In a robot's wrist, this part takes up to 12 N m from a belt pulley to a bevel gear, while a separate 12 mm shaft turns inside it at another speed. Along its axis, from the housing's face at z=0 with the pulley on the + side, two 6205 bearings (25 mm bore) sit at z=−38 to −23 and −9 to 6, with an oil seal for 25 mm between them at −18 to −11. The gear has a 20 mm bore, its back at z=−40 on a 2 mm shim, and an M4 set screw at −45; the pulley has a 35 mm bore with a 4 mm keyway, from z=8 to 27, and a 1 mm hub in front of that, from z=7. The inner shaft runs in a 16 mm needle bearing 10 mm long with a 3 mm seal at the gear's end, and in a 28 × 8 ball bearing at the pulley's end, with room for a circlip behind it. We need 3,000 a year.

Gear, bearings and pulley go on in steps of 20, 25 and 35 mm, so the shaft is turned from tempered 42CrMo4, 84 mm long. The 35 mm head gives the outer bearing its shoulder at z = 6.

The thinnest round section is the nose, 20 mm outside and 16 inside. At 12 N m it sees 12,000 × 10 / 9,274 = 13 MPa, so the needle bearing fits inside it safely. A keyway there would cut through the 2 mm wall. The gear is bonded instead, and its set screw sits on a flat only 0.5 mm deep.

At the pulley the key is 12 mm long and its seat ends at z = 18.5, half a millimetre before the ball bearing's seat. Further on, only about 1 mm would be left under it. A 1.5 mm relief behind that bearing makes room for the circlip.

The seal's track is hardened, and the bearing journal is ground after that.

The part in FreeCAD (millimetres):

```python
"""Hollow shaft."""

import FreeCAD as App
import Part
from FreeCAD import Vector

LEAD_IN = 0.5
PRESS = 0.01  # interference on the diameter, k5 or N7
CUP_TIGHT = 0.015
BUSH_PLAY = 0.02  # clearance on the diameter, taken off the nose
BOND = 0.08  # play that retaining compound fills
HUB_KEY_W, HUB_KEY_L, HUB_KEY_DEPTH = 4, 12, 2.5  # DIN 6885 for a shaft of 12; the thin tubes take it too
CHEEK_FLOOR_X = -72
SLEEVE_FLANGE = (88, 6)
SLEEVE_L = 38
HOLLOW_D = 25
HOLLOW_HEAD_D = 35
HOLLOW_BORE = 14
NOSE_D = 20
WRIST_BELT_X = {"A6": -80}
CIRCLIP_RELIEF = (19, 1.5)
GEAR_NOSE = 15
FLAT_DEPTH, FLAT_L = 0.5, 8  # under a set screw
MITRE_SCREW = 27  # set screw, from the apex
PULLEY_W = 19
BEARINGS = {"6001": (12, 28, 8)}
BEARING_SEATS = {code: (d + BOND, width) for code, (_, d, width) in BEARINGS.items()}  # bonded: each seat is wider than its bearing by the compound's play
NEEDLE, NEEDLE_SEAL = (12, 16, 10), (12, 16, 3)  # HK1210, and the lip seal behind it


def block(x0, x1, y0, y1, z0, z1):
    return Part.makeBox(x1 - x0, y1 - y0, z1 - z0, Vector(x0, y0, z0))


def turned(points):
    """The section (radius, z) swept round z."""
    section = [Vector(r, 0, z) for r, z in points]
    face = Part.Face(Part.makePolygon(section + section[:1]))
    return face.revolve(Vector(0, 0, 0), Vector(0, 0, 1), 360)


def broken(points, size=LEAD_IN):
    """The same section, drawn anticlockwise, with its outside corners chamfered."""
    out = []
    for a, b, c in zip(points[-1:] + points[:-1], points, points[1:] + points[:1]):
        u = Vector(b[0] - a[0], b[1] - a[1], 0)
        v = Vector(c[0] - b[0], c[1] - b[1], 0)
        if b[0] > 0 and u.cross(v).z > 0 and abs(u.dot(v)) < 1e-9 and min(u.Length, v.Length) > 2 * size:
            out += [(b[0] - u.x / u.Length * size, b[1] - u.y / u.Length * size),
                    (b[0] + v.x / v.Length * size, b[1] + v.y / v.Length * size)]
        else:
            out.append(b)
    return out


def stepped(outside, inside):
    """A section from diameters and the z at which each ends: (z0, d, z1, d, z2, ...)."""
    line = lambda row: [(row[k] / 2, row[k + j]) for k in range(1, len(row), 2) for j in (-1, 1)]
    return broken(line(outside) + line(inside)[::-1], LEAD_IN - 0.2)


def screw_flat(d, z):
    return block(d / 2 - FLAT_DEPTH, 40, -40, 40, z - FLAT_L / 2, z + FLAT_L / 2)


def keyseat(d, z):
    x, r = d / 2 - HUB_KEY_DEPTH, HUB_KEY_W / 2
    z0, z1 = z - (HUB_KEY_L - HUB_KEY_W) / 2, z + (HUB_KEY_L - HUB_KEY_W) / 2
    a, b = Vector(x, -r, z0), Vector(x, r, z0)
    c, e = Vector(x, r, z1), Vector(x, -r, z1)
    outline = Part.Wire([
        Part.Arc(a, Vector(x, 0, z0 - r), b).toShape(),
        Part.LineSegment(b, c).toShape(),
        Part.Arc(c, Vector(x, 0, z1 + r), e).toShape(),
        Part.LineSegment(e, a).toShape(),
    ])
    return Part.Face(outline).extrude(Vector(40, 0, 0))


NEEDLE_SEAT = NEEDLE[1] - CUP_TIGHT
HEAD_SEAT, HEAD_W = BEARING_SEATS["6001"]
APEX = CHEEK_FLOOR_X  # of the bevel gears, along z from the housing's face
PULLEY_Z = {axis: CHEEK_FLOOR_X - x for axis, x in WRIST_BELT_X.items()}
HOLLOW_Z = (APEX + GEAR_NOSE, PULLEY_Z["A6"] + PULLEY_W)
HOLLOW_BEARING_Z, HOLLOW_KEY_Z = HOLLOW_Z[1] - HEAD_W, HUB_KEY_L / 2 - 1.5  # the key counts from its pulley's face


def make_hollow_shaft():
    section = stepped(
        (HOLLOW_Z[0], NOSE_D - BUSH_PLAY, LEAD_IN - SLEEVE_L, HOLLOW_D + PRESS, SLEEVE_FLANGE[1], HOLLOW_HEAD_D, HOLLOW_Z[1]),
        (HOLLOW_Z[0], NEEDLE_SEAT, HOLLOW_Z[0] + NEEDLE[2] + NEEDLE_SEAL[2], HOLLOW_BORE, HOLLOW_BEARING_Z - CIRCLIP_RELIEF[1],
         HEAD_SEAT - 4, HOLLOW_BEARING_Z, HEAD_SEAT, HOLLOW_Z[1]))
    shaft = turned(section)
    shaft = shaft.cut(screw_flat(NOSE_D, APEX + MITRE_SCREW - 0.5))
    return shaft.cut(keyseat(HOLLOW_HEAD_D, PULLEY_Z["A6"] + HOLLOW_KEY_Z))


result = make_hollow_shaft()
Part.show(result)
```
